A relay socket needs a white area for its markings on one long side of its black moulded housing.

- The free flat is 24.8 mm long and 14.7 mm high, between a screw recess and a vertical groove. The marking area must stay about 1 mm clear of every edge so that it does not lift.
- The next socket on the rail may stand right against this side, so it should add no more than 0.2 mm.
- It is applied by hand as the last step, without tools or drying time.
- Cabinet air up to 55 °C; occasional rubbing by fingers and wires.
- 300,000 a year.

Thickness and quick fitting point to a self-adhesive film. White polyester (PET) 0.1 mm thick stays flat at 55 °C and resists rubbing better than paper.

It measures 22.4 x 12.2 mm. On the 24.8 x 14.7 mm flat that leaves about 1.2 mm all round, enough for small errors in placing by hand. The corners have a 0.5 mm radius, because a sharp corner is where a label starts to peel.

The outline is a plain rounded rectangle, cut with a simple steel-rule die. The face is left blank for the markings.

The part in OpenSCAD (millimetres):

```openscad
// Label.

$fn = 96;

LABEL_L = 22.4;
LABEL_W = 12.2;
LABEL_T = 0.1;
LABEL_R = 0.5;

module label() {
    linear_extrude(height = LABEL_T)
        offset(r = LABEL_R)
            square([LABEL_L - 2 * LABEL_R, LABEL_W - 2 * LABEL_R], center = true);
}

label();
```
